Join a case's lid to its body at the rear, so that the lid opens at least 120 degrees and does not swivel. The lid is centred by a neck, so the joint must let it find its own seat.

Use the joint line as height zero and the body's flat rear face as depth zero. The lid's face stands 0.7 mm proud, and its lower lip 1.1 mm. The lid has three 3.1 mm holes at 11.5 mm above zero, 15 mm apart. The body has two, 17 mm apart, 11.5 mm below zero, either side of a seam that should be tied shut. Their hardware has 6 mm heads.

The loaded case, 5 N, will be lifted by its open lid. Life is 10,000 openings, outdoors. This is the most visible fitting on a premium product. Make 5,000 a year.

A flap of vegetable-tanned leather, 2 mm thick, bends freely and gives sideways, so the lid can settle on its neck. It lies flat for 4 mm beside each row of holes, which leaves about 15 mm to bend. At 120 degrees the radius is 15 / 2.09 = 7.2 mm and the hidden face, on the outside of the bend, stretches 14%. Whether that lasts 10,000 openings has to be tested.

The outline follows the holes at 4.6 mm all round, which makes a trapezoid 39 mm wide and 32 mm tall with round corners. Each hole has 3 mm of leather outside it. At the lower row 41 mm² remains: 5 / 41 = 0.12 N/mm².

Outline and 3.1 mm holes are cut in one die stroke. The flap is then bowed over a form to follow the step out to the lid's lip. A crease 0.2 mm deep runs round the edge; it is ironed in by hand.

CAD program (CadQuery, mm):

```python
"""Hinge. Heights run up from the case's underside, with the joint line at z = 53.
Depths run outward from the case's middle, with the body's rear face at y = 35."""

import cadquery as cq

SPAN = 55
RADIUS = 35
JOINT = 53  # where the lid lands on the body
HIDE, THICK_HIDE, SPLIT_HIDE = 1.5, 2, 1  # vegetable-tanned
CARD = 1
NECK_PLAY = 0.7
CORE_R = RADIUS - HIDE
BORE_R = CORE_R - CARD
LID_BORE_R = BORE_R + NECK_PLAY
LID_CORE_R = LID_BORE_R + SPLIT_HIDE
LID_R = LID_CORE_R + HIDE
EDGE_FLARE = 0.4  # the lid's lower lip stands out so far beyond its face
RIVET_HOLE = 3.1
LID_ROW, LID_PITCH, BODY_ROW, BODY_PITCH = 64.5, 15, 41.5, 17
CORNER_R, FOLD_R, SEAT = 4.6, 10, 4  # it lies flat for SEAT beside each row of rivets
BEAD_W, BEAD_LINE, BEAD_DEEP = 1.1, 0.4, 0.2  # a crease sets a bead off round its edge
ON_BODY, ON_LID = RADIUS + THICK_HIDE / 2, LID_R + THICK_HIDE / 2
ON_JOINT = ON_LID + EDGE_FLARE
HINGE_PATH = [(ON_BODY, BODY_ROW - CORNER_R), (ON_BODY, BODY_ROW + SEAT), (ON_JOINT, JOINT), (ON_LID, LID_ROW - SEAT), (ON_LID, LID_ROW + CORNER_R)]
HINGE_LID_HOLES = [(i * LID_PITCH, LID_ROW) for i in (-1, 0, 1)]
HINGE_BODY_HOLES = [(i * BODY_PITCH / 2, BODY_ROW) for i in (-1, 1)]


def flap(path, outline):
    """A piece of the thick leather, bent along path and cut to outline, on the +y side."""
    bend = cq.Wire.makePolygon([cq.Vector(0, y, z) for y, z in path]).fillet(FOLD_R)
    strip = cq.Workplane("XY", origin=(0, *path[0])).rect(SPAN, THICK_HIDE).sweep(bend)
    return strip.intersect(outline)


def hinge_outline(inset=0):
    return (
        cq.Workplane("XZ")
        .polyline([*HINGE_BODY_HOLES, (LID_PITCH, LID_ROW), (-LID_PITCH, LID_ROW)])
        .close()
        .offset2D(CORNER_R - inset)
        .extrude(-2 * RADIUS)
    )


crease = hinge_outline(BEAD_W).cut(hinge_outline(BEAD_W + BEAD_LINE))
rivet_holes = (
    cq.Workplane("XZ")
    .pushPoints(HINGE_LID_HOLES + HINGE_BODY_HOLES)
    .circle(RIVET_HOLE / 2)
    .extrude(-2 * RADIUS)
)
hinge = (
    flap(HINGE_PATH, hinge_outline())
    .cut(flap(HINGE_PATH, crease).translate((0, THICK_HIDE - BEAD_DEEP, 0)))
    .cut(rivet_holes)
)

result = hinge
```
